The front door's dark window band has to run round the cabinet's left front corner and meet the side window. This pane makes the turn. Measure x to the right and y rearward from that corner, z from the bench.

The door's front has an opening from x 0 to 29.5 and z 54 to 148, with a seat 2.5 mm behind the front face. On the side it is open at the same heights back to y 13, the door's rear edge, and there it leaves 2.9 mm of depth. The door's upright edge between the seat and this side recess is rounded to 1.45 mm. Behind the pane the door is clear from x 21.5 to 28.5, so samples must show through. The door swings often and is pushed by hand at this corner. Expect fingerprints and cleaning cloths. Quantity: 2,000 a year.

Two flat panes would leave a joint exactly on the corner, where hands push. One L-shaped pane avoids it, and moulding makes it in one piece. I choose tinted polycarbonate for its toughness, in a polished tool. Bare, it would soon be scratched by the cloths, so its outer faces need a hard coat.

The front leg is 28.9 mm wide and the side leg reaches back the full 13 mm, both 93.2 mm high. Each is about 2.5 mm thick, so the front lies flush on its seat and the wall stays even for a clear moulding, except at the corner: there it is 3.4 mm across the rounds, and the moulder must hold the pressure long enough to keep it from sinking. A gap of 0.4 mm above, below and at the right edge takes up tolerances and lets the pane drop in from the front. A thin film of glue made for polycarbonate then holds it on the seat, clear of the view.

The outer corner is rounded to 1.5 mm, kind to hands; the inner one to 1.25 mm, since a sharp inside corner would start cracks in polycarbonate. The gate sits on the lower edge, where the opening hides it, right at the corner and thick enough not to set first: fed through a 2.5 mm leg, the thicker corner would be cut off from the pressure while still soft.

CAD program (FreeCAD, mm):

```python
"""Corner window. The cabinet's corner, from which the brief measures, lies at x = -172.5 and y = -220 here; z is the same."""

import math
import FreeCAD as App
import Part
from FreeCAD import Vector

WALL, DRAFT = 2.5, 1  # mouldings
CORNER_R = WALL / 2
HALF = 172.5
FRONT = -220
DOOR_BACK = -207
WINDOW_Z = (54, 148)
MULLION_X = (-143, -138)
PANE_GAP = 0.4


def rect(y, x0, x1, z0, z1):
    return Part.makePolygon([Vector(x0, y, z0), Vector(x1, y, z0), Vector(x1, y, z1), Vector(x0, y, z1), Vector(x0, y, z0)])


def pad(start, end, x0, x1, z0, z1, draft):
    """A rectangle extruded along Y. Its sizes hold at start; draft narrows it toward end."""
    lean = abs(end - start) * math.tan(math.radians(draft))
    return Part.makeLoft([rect(start, x0, x1, z0, z1), rect(end, x0 + lean, x1 - lean, z0 + lean, z1 - lean)], True, True)


def nearest(shape, at):
    return min(shape.Edges, key=lambda e: (e.CenterOfMass - at).Length)


z0, z1 = WINDOW_Z[0] + PANE_GAP, WINDOW_Z[1] - PANE_GAP
pane = pad(FRONT + WALL, FRONT, -HALF + 0.2, MULLION_X[0] - PANE_GAP, z0, z1, draft=DRAFT)
pane = pane.fuse(pad(FRONT + WALL, DOOR_BACK, -HALF + 0.2, -HALF + WALL + 0.2, z0, z1, draft=0.6)).removeSplitter()
pane = pane.makeFillet(1.5, [nearest(pane, Vector(-HALF + 0.2, FRONT, (z0 + z1) / 2))])
pane = pane.makeFillet(CORNER_R, [nearest(pane, Vector(-HALF + WALL, FRONT + WALL, (z0 + z1) / 2))])

result = pane
Part.show(result)
```
